- A scraper belt climbs from a level trough into a 60 degree incline. In the bend, this deck separates the empty returning run above from the loaded run below.
- Bend: 60 degrees about an axis 400 mm above the trough's rim. Depths below are from the rim line, square to it.
- Side supports: two upright curved webs, inner faces 690 mm apart, from 103 to 170 mm deep. They begin where the bend begins.
- At the upper end it meets a flat deck whose top is 108 mm deep.
- Returning belt parts reach down to 106 mm; the loaded run stays below 165 mm.
- Worst load: a chip wedged under a returning scraper drags the deck along with 6.35 kN, the belt's nominal pull in a jam.
- Wet with coolant; chips drop from the scrapers. One per conveyor, 60 a year.

The deck's top has to continue the incline's deck at 108 mm depth, which fixes its radius: 400 + 108 = 508 mm. That leaves 2 mm under the lowest part of the returning belt.

It is a single 5 mm S235 plate, laser-cut and rolled, then painted. A plain arc needs no press tool. The width of 690 mm is the whole distance between the two webs, and it is welded to them. As drawn it has no play to go in: before it is made, the width must come down to 688 mm, which leaves 1 mm a side for the weld to bridge.

Even if a single 40 mm stitch took all the drag of a wedged chip, the plate beside the weld would see 6,350 / (40 x 5) = 32 MPa.

At the lower end the plate is left flat for another 130 mm, tangent to the arc and level with the trough. Coolant and chips leave over that edge and fall back to the trough's floor.

CAD program (FreeCAD, mm):

```python
"""Bend deck."""

from math import pi, sin
import FreeCAD as App
import Part
from FreeCAD import Vector

HALF = 390
WALL_T = 5
INSIDE = HALF - WALL_T
BEND_Y, BEND_R, SLOPE = 4580, 400, 60
PITCH = 63
TEETH = 6
ROLLER_D = 36
CHAIN_R = PITCH / 2 / sin(pi / TEETH)
AXIS_DEPTH = 137.5
RAIL_W = 40
RAIL_T = 10
RAIL_PLAY = 0.5
UPPER_RAIL = AXIS_DEPTH - CHAIN_R + ROLLER_D / 2 + RAIL_PLAY
WEB_TOP = UPPER_RAIL + RAIL_T
DECK_Y = 4450
DECK_W = 2 * (INSIDE - RAIL_W)
DECK_T = 5
DECK_TOP = WEB_TOP + DECK_T  # 2 under the returning belt's lowest parts


def curved_strip(width, depth, thick):
    """A piece of the bend, about the bend's centre."""
    x, z = width / 2, -BEND_R - depth
    section = Part.Face(Part.makePolygon([
        Vector(-x, 0, z - thick),
        Vector(-x, 0, z),
        Vector(x, 0, z),
        Vector(x, 0, z - thick),
        Vector(-x, 0, z - thick),
    ]))
    return section.revolve(Vector(0, 0, 0), Vector(1, 0, 0), SLOPE)


r = BEND_R + DECK_TOP
deck = curved_strip(DECK_W, DECK_TOP, DECK_T)
flat = Part.makeBox(DECK_W, BEND_Y - DECK_Y, DECK_T, Vector(-DECK_W / 2, DECK_Y - BEND_Y, -r - DECK_T))
deck = deck.fuse(flat).removeSplitter()

result = deck
Part.show(result)
```
